A switch handle turns 82 degrees on a cover. This part lets a padlock hold it at off, and stops its travel at both ends. Origin: the handle's pivot, at the outer face of the 1.5 mm cover sheet.

- It lies under the sheet, which is flat there for 47 mm each way in y and at least 37 mm in x. The cover can be slotted.
- A 20 mm threaded bush passes through at the pivot.
- The handle's underside is 25 mm above the face. At off, its 20 mm padlock hole is centred at (-10, -33). The shackle is 8 mm. Locking at on must be impossible.
- Under the cover an arm turns with the handle. Its tail is 25 mm wide, 36 long and 3 thick, with its top 7.9 mm below the face. It must stop 41 degrees either side of +y.
- A hard pull puts 15 Nm on the stops, for 10,000 operations.
- Yearly need: 3,000.

One folded strip is to do both jobs: two flanges stand up through the cover, and two tabs hang below it.

The tabs' inner faces are 29 mm from the pivot and the tabs are 28.5 mm wide, which puts their corners against the tail at 41 degrees. The tail touches about 30 mm out, so 15 Nm becomes 500 N. Bending at the tab's root is 500 x 6.7 / (28.5 x 2.5² / 6) = 113 MPa if the full width shares it, and more near the loaded corner. That is why it is S355 and not soft sheet.

It is laser-cut from 2.5 mm and bent to a 4 mm inside radius, 1.6 times the thickness, which S355 takes without cracking.

The flanges rise 22.5 mm, 2.5 mm short of the handle. Only the flange on the off side has a slot for the 8 mm shackle, centred at x = -10 like the handle's hole. It is 10 mm wide and 16 mm high, from 3.5 to 19.5 mm above the face. A straight shackle leg must slope by at least 32 degrees to pass the hole in the 3 mm handle, and then needs 11 mm of height in the flange, so a slot 8.5 mm high would not pass it. At x = 10 a slot would lie 20 mm to the side of the hole, and at on the handle's back edge would leave most of it uncovered, so a padlock hung through it over the flange would hold the handle on. A leg at 45 degrees, which takes 8 / cos 45° + 2.5 = 13.8 mm of the slot's height, lines up with slot and hole. But its underside leaves the flange at most 19.5 - 13.8 = 5.7 mm above the face, so it meets the cover within 6 mm. The shackle's bow must therefore follow the leg into the slot and turn it upright in the hole, which must be tried with the padlocks in use before the bracket is made. At on the handle covers the slot, so no padlock can hang over the flange there. With the slot alone, one could still be hooked through it and round the flange's end, as only 25 - 15 = 10 mm of metal lies between them and the handle is 25 mm above the face. It would then stand in the path of the handle's lugs, which hang to 9 mm above the face, and could hold the handle on.

So a guard closes the space behind the slot: a strip of the same 2.5 mm steel, 19 mm high, bent to a U round a 15 mm bar and welded by its ends to the flange's inner face. It stands from 3 to 22 mm above the face. At on the handle is 25 - 22 = 3 mm above it, so an 8 mm shackle that enters the slot cannot get out over the guard or under it. This must still be tried at on before release. At off the way up to the handle's hole is open. The underside of a leg at 45 degrees, even from the slot's lower edge, reaches the guard's top at y = -46.5 + (22 - 3.5) = -28, which is 4 mm short of the guard's back at -24. The trial of the shackle's bow must be made with the guard in place, as it leaves 20 mm behind the flange for the turn.

The slot's lower end is only 1 mm above the bend, which can pull it slightly out of shape; the shackle has 2 mm of play in its width. The bracket is spot welded to the cover, and the bush clamps it too. The guard would not pass through the flange's opening in the cover, so it is welded on afterwards from above, before painting. It stays 23 mm from the pivot, clear of an M20 nut on the bush, whose corners reach 17 mm.

CAD program (FreeCAD, mm):

```python
"""Lock bracket. It lies under the cover sheet; its flanges stand through the cover, and the one on the off side (-y) has the padlock's slot, with a guard welded behind it.
z = 0 is the strip's underside, 4 mm below the sheet's outer face."""

import math

import FreeCAD as App
import Part
from FreeCAD import Vector

SHEET = 1.5
STRAP = 2.5
LOCK_W, LOCK_SPAN, LOCK_H, LOCK_SLOT, LOCK_SLOT_AT = 50, 93, 22.5, (10, 16), (-10, 11.5)
LOCK_R = 4  # inside the lock bracket's bends
GUARD, GUARD_Z = (15, 20, 19), 3  # width and depth inside, and height; its lower edge above the cover's face
THROW = 82
GLAND_D = 20
ARM_TAIL, ARM_STOP = (25, 36), 6  # the tail meets two tabs of the lock bracket

ORIGIN, Y, Z = Vector(0, 0, 0), Vector(0, 1, 0), Vector(0, 0, 1)


def fold(width, t, r, length):
    """A strip at an edge along x: a bend upward from +y and a flat behind it."""
    x, outer, k = -width / 2, t + r, math.sqrt(0.5)
    section = Part.Wire([
        Part.Arc(Vector(x, 0, 0), Vector(x, outer * k, outer - outer * k), Vector(x, outer, outer)).toShape(),
        Part.makeLine(Vector(x, outer, outer), Vector(x, outer, outer + length)),
        Part.makeLine(Vector(x, outer, outer + length), Vector(x, r, outer + length)),
        Part.makeLine(Vector(x, r, outer + length), Vector(x, r, outer)),
        Part.Arc(Vector(x, r, outer), Vector(x, r * k, outer - r * k), Vector(x, 0, t)).toShape(),
        Part.makeLine(Vector(x, 0, t), Vector(x, 0, 0)),
    ])
    return Part.Face(section).extrude(Vector(width, 0, 0))


def tongue(width, t, r, length, corner):
    """A flange with round outer corners."""
    s = fold(width, t, r, length)
    top = t + r + length
    corners = [e for e in s.Edges
               if abs(e.CenterOfMass.z - top) < 1e-4 and abs(abs(e.CenterOfMass.x) - width / 2) < 1e-4]
    return s.makeFillet(corner, corners)


def slot(length, height, depth):
    """A slot along x, centred on the origin and cut toward +y."""
    a, b = length / 2 - height / 2, height / 2
    outline = Part.Wire([
        Part.makeLine(Vector(-a, 0, -b), Vector(a, 0, -b)),
        Part.Arc(Vector(a, 0, -b), Vector(a + b, 0, 0), Vector(a, 0, b)).toShape(),
        Part.makeLine(Vector(a, 0, b), Vector(-a, 0, b)),
        Part.Arc(Vector(-a, 0, b), Vector(-a - b, 0, 0), Vector(-a, 0, -b)).toShape(),
    ])
    return Part.Face(outline).extrude(Vector(0, depth, 0))


def bent_guard(width, depth, t, height):
    """An upright strip bent to a U: its ends are at y = 0 and its round back is toward +y."""
    inner, outer = width / 2, width / 2 + t
    y = depth - inner
    outline = Part.Wire([
        Part.makeLine(Vector(outer, 0, 0), Vector(outer, y, 0)),
        Part.Arc(Vector(outer, y, 0), Vector(0, y + outer, 0), Vector(-outer, y, 0)).toShape(),
        Part.makeLine(Vector(-outer, y, 0), Vector(-outer, 0, 0)),
        Part.makeLine(Vector(-outer, 0, 0), Vector(-inner, 0, 0)),
        Part.makeLine(Vector(-inner, 0, 0), Vector(-inner, y, 0)),
        Part.Arc(Vector(-inner, y, 0), Vector(0, depth, 0), Vector(inner, y, 0)).toShape(),
        Part.makeLine(Vector(inner, y, 0), Vector(inner, 0, 0)),
        Part.makeLine(Vector(inner, 0, 0), Vector(outer, 0, 0)),
    ])
    return Part.Face(outline).extrude(Vector(0, 0, height))


r = LOCK_R
half, rise = LOCK_SPAN / 2 - STRAP - r, SHEET - r
stop = ((LOCK_W / 2 + r) / math.tan(math.radians(THROW / 2))
        - (ARM_TAIL[0] / 2 + 0.03) / math.sin(math.radians(THROW / 2)))

plate = Part.makeBox(LOCK_W, 2 * half, STRAP, Vector(-LOCK_W / 2, -half, 0))
plate = plate.cut(Part.makeCylinder(GLAND_D / 2 + 0.25, STRAP + 2, Vector(0, 0, -1)))

flange = tongue(LOCK_W, STRAP, r, LOCK_H + rise, 11).translated(Vector(0, half, 0))
tab = fold(2 * stop, STRAP, r, ARM_STOP).rotated(Vector(0, 0, STRAP / 2), Y, 180)
tab = tab.translated(Vector(0, LOCK_W / 2, 0))

folds = []
for side in (-1, 1):
    folds.append(flange.rotated(ORIGIN, Z, 90 - side * 90))
    folds.append(tab.rotated(ORIGIN, Z, -side * 90))
# Welded to the flange's inner face once the bracket is in the cover
guard = bent_guard(GUARD[0], GUARD[1], STRAP, GUARD[2])
guard = guard.translated(Vector(LOCK_SLOT_AT[0], STRAP - LOCK_SPAN / 2, STRAP + SHEET + GUARD_Z))
bracket = plate.fuse(folds + [guard]).removeSplitter()

lock_slot = slot(LOCK_SLOT[1], LOCK_SLOT[0], STRAP + 2).rotated(ORIGIN, Y, 90)  # upright
lock_slot.translate(Vector(LOCK_SLOT_AT[0], -LOCK_SPAN / 2 - 1, STRAP + r + LOCK_SLOT_AT[1] + rise))

result = bracket.cut(lock_slot)
Part.show(result)
```
